- An adjustable end stop: a tool carrier slides along a rail and comes to rest against this piece, always at the same place.
- Datum: top face of the slotted strip it stands on.
- Strip: slot 3.3 wide; its edges lie 5.7 and 6.7 mm from the slot's middle.
- Thumb screw: M3 x 14 with a 10 mm cap, passing down through the piece.
- Square nut under the strip: from 3 to 4.8 mm below the datum. The floor under it is 6.5 mm below the datum, and the screw mustn't reach it.
- Contact by hand, many times a day, without marking the carrier's anodised end.
- One per instrument, 150 a year.

The screw sets the length. It is 14 mm long and must end between the nut's underside at 4.8 mm and the floor at 6.5 mm. A piece 8 mm long puts its tip at 14 − 8 = 6 mm, so the nut is fully engaged and 0.5 mm stays free. At 7.5 mm the screw would touch the floor and clamp nothing.

At 7 mm across, the buffer stays within the strip's edges and under the 10 mm cap, and it covers the 3.3 mm slot well. The round side meets the carrier the same way however it is turned, as long as the carrier's end is less than 8 mm high; a taller one would meet the cap first. The 3.4 mm bore clears the screw.

Acetal is softer than an anodised edge and doesn't mark it, and it is turned from rod in one short operation.

CAD program (CadQuery, mm):

```python
"""Stop buffer. The tool carrier runs against it; the thumb screw clamps it to the stop strip."""

import cadquery as cq

EDGE = 0.3  # broken edges and lead-ins
CLEAR = {2: 2.2, 2.5: 2.7, 3: 3.4, 4: 4.5, 5: 5.3, 6: 6.2}  # clearance holes
BUFFER_D = 7
BUFFER_L = 8
d = BUFFER_D
bore = CLEAR[3]
length = BUFFER_L
edge = EDGE

result = (
    cq.Workplane("XY")
    .circle(d / 2)
    .extrude(length)
    .edges("%CIRCLE")
    .chamfer(edge)
    .faces(">Z")
    .workplane(origin=(0, 0, length))
    .hole(bore)
)
```
